A thin cover plate lies on top of a rover's instrument portal and overhangs its outer face by 8.5 mm. This part supports the overhang near one corner of the portal.

Datum: the portal's outer face, level with its top, at the fixing screw. x points outward, y along the portal, z up.
- Fixing: one M3 screw from behind, at y 0, z −5, which enters by 6 mm.
- The portal's upright gives a flat face behind the part from y −5 to 5, well below the screw.
- Plate: lies at z 0, held by two M2 screws from above at x 5.5, y −6 and y 12, which enter by about 4 mm.
- A hand may press on the plate's edge with 100 N.
- Two per year, for use in vacuum and dust.

The plate's edge needs a small shelf, so I mill a wedge from a 6061-T6 block: 27 mm long, 10 mm deep and 20 mm high.

The height sets the screw's load. The lower edge bears on the upright 15 mm below the M3 screw, so 100 N at 8.5 mm pulls it with only 100 × 8.5 / 15 = 57 N. The underside slopes from 2 mm at the foot to the full 10 mm depth, which drops metal that carries little. The top 7 mm stay full for the threads.

The M3 thread is 7 mm deep and stays blind. The M2 threads are 4.8 mm deep and reach the level of the M3 hole, but they stand 6 and 12 mm to its sides and miss it. Once the plate is on, its two screws also stop the wedge from turning about its single M3.

The model, in CadQuery:

```python
"""Gusset.

Drawn in the rover's own coordinates: the brief's datum lies at x 252, y -56, z 78, and the axes point the same way.
"""

import cadquery as cq

PITCH = {1.6: 0.35, 2: 0.4, 2.5: 0.45, 3: 0.5, 4: 0.7}
FITTING_THREAD = 7
PORTAL_X = 242
PORTAL_T = 10
PORTAL_Y = 61
PORTAL_TOP = 78
PORTAL_FACE = PORTAL_X + PORTAL_T
PLATE_THREAD = 4.8
PLATE_SCREWS = [(257.5, y) for y in (-44, -62)]
GUSSET_Y, GUSSET_OUT, GUSSET_Z = (-67, -40), 262, (58, 71)
GUSSET_SCREW = (PORTAL_T / 2 - PORTAL_Y, PORTAL_TOP - PORTAL_T / 2)      # through the portal's corner


def drilled(mouths, d, depth):
    return mouths.circle(d / 2).extrude(-depth)


def tapped(mouths, d, depth):
    """A blind thread, with its core hole 1.5 pitches deeper."""
    return drilled(mouths, d, depth).union(drilled(mouths, d - PITCH[d], depth + 1.5 * PITCH[d]))


portal_mouth = cq.Workplane(
    cq.Plane(origin=(PORTAL_FACE, *GUSSET_SCREW), xDir=(0, 1, 0), normal=(-1, 0, 0))
).pushPoints([(0, 0)])
plate_mouths = cq.Workplane("XY", origin=(0, 0, PORTAL_TOP)).pushPoints(PLATE_SCREWS)

gusset = (
    cq.Workplane("XZ", origin=(0, GUSSET_Y[1], 0))
    .polyline([
        (PORTAL_FACE, PORTAL_TOP),
        (PORTAL_FACE, GUSSET_Z[0]),
        (PORTAL_FACE + 2, GUSSET_Z[0]),
        (GUSSET_OUT, GUSSET_Z[1]),
        (GUSSET_OUT, PORTAL_TOP),
    ])
    .close()
    .extrude(GUSSET_Y[1] - GUSSET_Y[0])
    .cut(drilled(portal_mouth, 3, FITTING_THREAD))
    .cut(drilled(
        cq.Workplane(portal_mouth.plane).pushPoints([(0, 0)]),
        3 - PITCH[3],
        FITTING_THREAD + 1.5 * PITCH[3],
    ))
    .cut(tapped(plate_mouths, 2, PLATE_THREAD))
) if False else (
    cq.Workplane("XZ", origin=(0, GUSSET_Y[1], 0))
    .polyline([
        (PORTAL_FACE, PORTAL_TOP),
        (PORTAL_FACE, GUSSET_Z[0]),
        (PORTAL_FACE + 2, GUSSET_Z[0]),
        (GUSSET_OUT, GUSSET_Z[1]),
        (GUSSET_OUT, PORTAL_TOP),
    ])
    .close()
    .extrude(GUSSET_Y[1] - GUSSET_Y[0])
    .cut(tapped(portal_mouth, 3, FITTING_THREAD))
    .cut(tapped(plate_mouths, 2, PLATE_THREAD))
)

result = gusset
```
